Four plain bearings per pool cleaner, 48,000 a year, carry the ends of its roller axles with nothing but pool water, and some sand, to lubricate them. Each is pushed by hand from inside into a 14 mm hole, 8.2 mm deep, in a plastic side plate and must stay there without a screw. The axle's journal is 7.96 mm across, turns at 55 rpm and at rated torque loads the bush with up to 150 N; a rotating wheel faces it 2 mm inside the plate's inner face, and a rotating shim 10.9 mm outside that face.

Acetal runs on stainless steel with water alone, and it is springy enough to snap in. I mould the bush with its barbs, so no separate fastener is needed.

The bore is 8.2 mm, which leaves 0.24 mm of play for water and fine sand. It bears over 4.7 mm: 150 / (8 x 4.7) = 4 MPa at 0.023 m/s, a slow and modest duty.

A 20 mm flange, 1.7 mm thick, lies on the plate's inner face and leaves 0.3 mm to the wheel. Outside, the body is 13.84 mm across. From 4 mm onward a cross of slits parts it into four fingers, and there the bore opens up so that the fingers do not touch the journal. Each finger has a barb that stands 0.37 mm over the hole's edge and catches 0.1 mm behind it. The end stops at 10.8 mm, just short of the shim.

The part in CadQuery (millimetres):

```python
"""Bush. Water-lubricated."""

import math
import cadquery as cq

DRAFT = 0.6  # degrees
PLAY = 0.3  # between mouldings that move
PLATE_Y = 212
JOURNAL_D = 8
WHEEL_OUT = 210
BUSH_D, BUSH_FLANGE_D, BUSH_OUT, BUSH_SEAT, BUSH_SLIT = 14, 20, 222.8, 8.2, 4  # the last two from the side plate's inner face


def slope(degrees):
    return math.tan(math.radians(degrees))


def turned(*profile):
    """A body of revolution about z through these (radius, z)."""
    return cq.Workplane("XZ").polyline(profile).close().revolve(360, (0, 0, 0), (0, 1, 0))


def bush_slits():
    """A cross that parts the bush's end into four fingers."""
    r, top = BUSH_D / 2 + 1, BUSH_OUT - PLATE_Y + 1
    height = top - BUSH_SLIT
    more = height * slope(DRAFT)
    return [
        cq.Workplane("XY", origin=(0, 0, BUSH_SLIT))
        .rect(2 * x, 2 * y)
        .workplane(offset=height)
        .rect(2 * (x + more), 2 * (y + more))
        .loft(ruled=True)
        for x, y in ((r, 0.6), (0.6, r))
    ]


low, top, r, out, barb = WHEEL_OUT + PLAY - PLATE_Y, BUSH_OUT - PLATE_Y, JOURNAL_D / 2 + 0.1, BUSH_D / 2 - 0.08, BUSH_SEAT + 0.1
bush = turned((r + 1, low), (BUSH_FLANGE_D / 2, low), (BUSH_FLANGE_D / 2, 0), (out, 0), (out, barb), (out + 0.45, barb), (out + 0.45, barb + 0.5), (out - 0.2, top),
              (out - 1.2, top), (out - 1.3, BUSH_SLIT), (r, BUSH_SLIT), (r, low + 1))
for slit in bush_slits():
    bush = bush.cut(slit)

result = bush
```
